A 9.5 kg battery, 260 × 310 × 88 mm, hangs across the underside of an off-road carrier and has to come down for service without disturbing the frame. Two 30 mm slotted rails run lengthwise, their centres 180 mm to each side of the middle and their undersides level; their slots are 8 mm wide and open downward. The screw heads under a control box start 65 mm above those undersides. The battery has M6 threads in its base, 100 mm fore and aft and 120 mm to each side of its centre. Shocks reach 2.5 g, about 235 N, and stones and mud strike from below. Nothing may hang more than 45 mm under the rails. Fifty are wanted each year.

The battery is 88 mm high and only 65 mm are free above the rails' undersides, so it must hang below them. I fold a shallow trough from 3 mm 5052: floor, two walls and two flanges that go up against the rails. It is 36 mm deep, which leaves 10 mm between the battery and the screw heads under the control box.

Between the walls there are 320 mm, 5 mm more than the battery at each side. The ends stay open, so there are just four bends, no corners to weld, and mud washes out. The tray is 270 mm long and covers the battery's base.

Three M6 a side go up into the rails' slots, so six screws release everything. At a shock, half of 235 N hangs 60 mm inside the rail's screws: 7 N m on (270 − 2 × 6.6) × 3²/6 = 385 mm³, or 18 MPa.

The model, in CadQuery:

```python
"""Battery tray. x runs fore and aft; z = 0 is the floor's underside, and the flanges meet the rails' undersides at z = TRAY_H. PIVOT_Z, LOW_Z and TRAY_Z are heights over the ground."""

import cadquery as cq

PIVOT_Z = 285
LARGE = 30
FRAME_W = 390
SIDE = FRAME_W / 2
LOW_Z = PIVOT_Z - LARGE / 2
SHEET_T, SHEET_R = 3, 4  # thickness of the sheet; inner radius of its bends
TRAY_L = 270
TRAY_W = 326
TRAY_Z = 219
TRAY_H = LOW_Z - LARGE / 2 - TRAY_Z
TRAY_SCREWS = [(x, s * (SIDE - LARGE / 2)) for x in (-110, 0, 110) for s in (-1, 1)]
BATTERY_SCREWS = [(x, y) for x in (-100, 100) for y in (-120, 120)]
CLEAR = {2.5: 2.7, 3: 3.4, 4: 4.5, 5: 5.5, 6: 6.6, 8: 9, 10: 11}


def zed(t, r, start, wall, height, tip):
    """Section of a floor from u = start, a wall whose outside lies at u = wall, and a flange out to the tip; inner radii r."""
    return [(start, 0), (wall, 0, r + t), (wall, height - t, r), (tip, height - t), (tip, height), (wall - t, height, r + t), (wall - t, t, r), (start, t)]


corners = zed(SHEET_T, SHEET_R, 0, TRAY_W / 2, TRAY_H, SIDE)
tray = cq.Workplane("YZ").polyline([c[:2] for c in corners]).close().extrude(TRAY_L / 2, both=True)
for corner in corners:
    if len(corner) == 3:
        y, z, radius = corner
        tray = tray.edges(cq.selectors.NearestToPointSelector((0, y, z))).fillet(radius)

tray = tray.mirror("XZ", union=True)
tray = (
    tray.copyWorkplane(cq.Workplane("XY", origin=(0, 0, TRAY_H)))
    .pushPoints(TRAY_SCREWS + BATTERY_SCREWS)
    .hole(CLEAR[6])
)

result = tray
```
